A heavy guided vehicle carries its lift on a floor slung between two lower frame members. The brace passes that load from a lower member to the upper one above it.

- Lower member: top face at z = 120 mm. Upper member: underside at z = 497 mm. Both are steel box tubes 60 mm wide, in one vertical plane.
- The load enters the lower member near y = 150 mm. A cross wall stands at y = 600 mm and supports the upper member.
- The floor is a 12 mm plate. It lies on the lower member's top face and covers the inner 4 mm of it, also beside the brace's foot.
- Load: 10 kN downward at each lower joint, repeated with every lift.
- It must leave room for joining to the 60 mm faces along both sides.
- Dry factory hall.
- 96 a year.

The load hangs from the lower member, so the brace works in tension if it climbs from the load toward the cross wall. At 45° it rises the 377 mm from y = 150 to y = 527 mm, short of the wall at 600 mm. The pull along it is 10 x √2 = 14 kN.

I use S355 box tube, 50 x 50 x 4 mm. Its section of about 695 mm² sees 20 MPa, so strength does not set the size. The 50 mm width does more: it stays 5 mm inside the 60 mm members on each side, so the side welds fill the hollow over their rounded corners and do not stand proud. At the foot this holds only on the outer side. On the inner side the floor's edge stands 12 mm high and 5 - 4 = 1 mm from the brace, so no torch reaches that weld. So I ask the floor's designer for a notch in that edge at each brace, 25 mm deep and 110 mm long, centred on the foot and cut before the floor is welded in. It gives the torch 1 + 25 = 26 mm beside the brace, and about 20 mm beyond either end of the foot, which is 50 x √2 = 71 mm long.

Both ends are mitred at 45°, parallel to each other, because the two faces they meet are parallel. The length along the axis is 377 x √2 = 533 mm. A saw makes the whole piece from stock tube, without drilling.

The part in CadQuery (millimetres):

```python
"""Brace, drawn lying along y with its middle at the origin.

In the vehicle its +y end is tipped up by 45 degrees, and its middle lies at y = 338.5, z = 308.5.
"""

import cadquery as cq

FRAME_TOP = 597
GIRDER = (60, 100, 6)
CHORD, CHORD_Z = (60, 60, 6), 60
BRACE = (50, 50, 4)
GIRDER_Z = FRAME_TOP - GIRDER[1]
CHORD_TOP = CHORD_Z + CHORD[1]


def box_section(w, h, wall, length):
    """Hollow section to EN 10219."""
    outer = cq.Workplane("XY").box(w, length, h).edges("|Y").fillet(2 * wall)
    inner = (
        cq.Workplane("XY")
        .box(w - 2 * wall, length, h - 2 * wall)
        .edges("|Y")
        .fillet(wall)
    )
    return outer.cut(inner)


BRACE_L = (GIRDER_Z - CHORD_TOP) * 2**0.5

# mitred at 45 degrees
w, h, _ = BRACE
mitred = (
    cq.Workplane("YZ")
    .polyline(
        [
            (-BRACE_L / 2 - h, h),
            (BRACE_L / 2 - h, h),
            (BRACE_L / 2 + h, -h),
            (-BRACE_L / 2 + h, -h),
        ]
    )
    .close()
    .extrude(w, both=True)
)

result = box_section(*BRACE, 2 * BRACE_L).intersect(mitred)
```
